Cleaners fill a robot's 13 litre tank by hand, wearing gloves, and then close the filler with this plug. It fits a soft sleeve of 46.6 mm bore, whose flat rim is 62.6 mm across. The rim lies 3 mm below the robot's top surface, in a round well 84 mm across and 5 mm deep, and nothing should stand above that surface.

While the robot works, the tank runs out by gravity at up to 1.5 litres an hour with the plug in. Liquid may slosh against it on door sills. It sees hydrogen peroxide and hypochlorite every day. We need 800 a year.

A push-in plug needs no thread to line up, which suits gloved hands. Silicone is soft enough to seal by its own squeeze and stands both disinfectants. It is pressed in a simple mould.

The plug's skirt is 47.2 mm across, 0.3 mm a side more than the sleeve's bore, and 14 mm long so that it doesn't rock out. Its last 3 mm taper inward to find the hole. The skirt is a hollow ring about 3 mm thick, so it gives as it goes in.

The cap is 3 mm thick and 57.2 mm across. It rests on the sleeve's rim and ends level with the robot's top. Gloved fingers couldn't take hold of a tab at its edge: one that reaches 36.6 mm from the centre, inside the well's 42 mm, has only 5.4 mm beyond its end and 2 mm under it. So the plug's hollow opens upward, 41 mm across and 15 mm deep. Its 2 mm floor lies within the skirt's taper, where the sleeve doesn't squeeze it. A grip 5 mm thick and 20 mm long stands on this floor and ends level with the cap. That leaves 18 mm for a finger on each side.

A hole 2 mm square near the middle lets air in as the tank runs out; without it a vacuum would hold the liquid back. Straight through, it would also let disinfectant out: surface tension holds only about 15 mm of liquid back at such a hole, and sloshing can bring more. So the hole rises from below into the grip, flush with one of its faces, and ends blind 2 mm above the hollow's floor. There it opens sideways through that face, so that what spits through stays in the hollow until the tank, as it runs out, draws it back in. A pin in the mould's lower half forms the hole and shuts against the upper half, so the mould needs no side core. Each plug is blown through once, as a skin of flash would close the vent.

The part in FreeCAD (millimetres):

```python
"""Fill plug, as it sits in the robot: heights count from the ground, and the robot's top surface is at BODY_TOP. The plug's axis is x = y = 0."""

import math

import FreeCAD as App
import Part
from FreeCAD import Vector

BODY_TOP = 796
FILL_D = 50
SLEEVE_T = 2
WELL_Z = BODY_TOP - 5

SLEEVE_R = FILL_D / 2 + 0.3
SLEEVE_TOP = WELL_Z + SLEEVE_T

GRIP, VENT = (20, 5), 2  # the grip's length and thickness; the vent is square
RIM_FILLET = 1.5

r, foot = SLEEVE_R - SLEEVE_T + 0.3, SLEEVE_TOP - 14
floor = foot + 2

# half section, from the lower end of the rim's fillet round to its upper end
corners = [
    (r + 5, BODY_TOP - RIM_FILLET),
    (r + 5, SLEEVE_TOP),
    (r, SLEEVE_TOP),
    (r, foot + 3),
    (r - 1.5, foot),
    (0, foot),
    (0, floor),
    (r - 3.1, floor),
    (r - 2.9, BODY_TOP),
    (r + 5 - RIM_FILLET, BODY_TOP),
]
points = [Vector(x, 0, z) for x, z in corners]
middle = Vector(r + 5 - RIM_FILLET, 0, BODY_TOP - RIM_FILLET) + Vector(1, 0, 1) * (RIM_FILLET / math.sqrt(2))
rim = Part.Arc(points[-1], middle, points[0]).toShape()
section = Part.Face(Part.Wire(Part.makePolygon(points).Edges + [rim]))
plug = section.revolve(Vector(0, 0, 0), Vector(0, 0, 1), 360)  # the hollow opens upward, for fingers

grip = Part.makeBox(GRIP[0], GRIP[1], BODY_TOP - foot, Vector(-GRIP[0] / 2, -GRIP[1] / 2, foot))
plug = plug.fuse(grip).removeSplitter()

# it vents the tank, and opens sideways through the grip's face
vent = Part.makeBox(VENT, VENT, floor + VENT - foot, Vector(-VENT / 2, GRIP[1] / 2 - VENT, foot))
plug = plug.cut(vent).removeSplitter()

result = plug
Part.show(result)
```
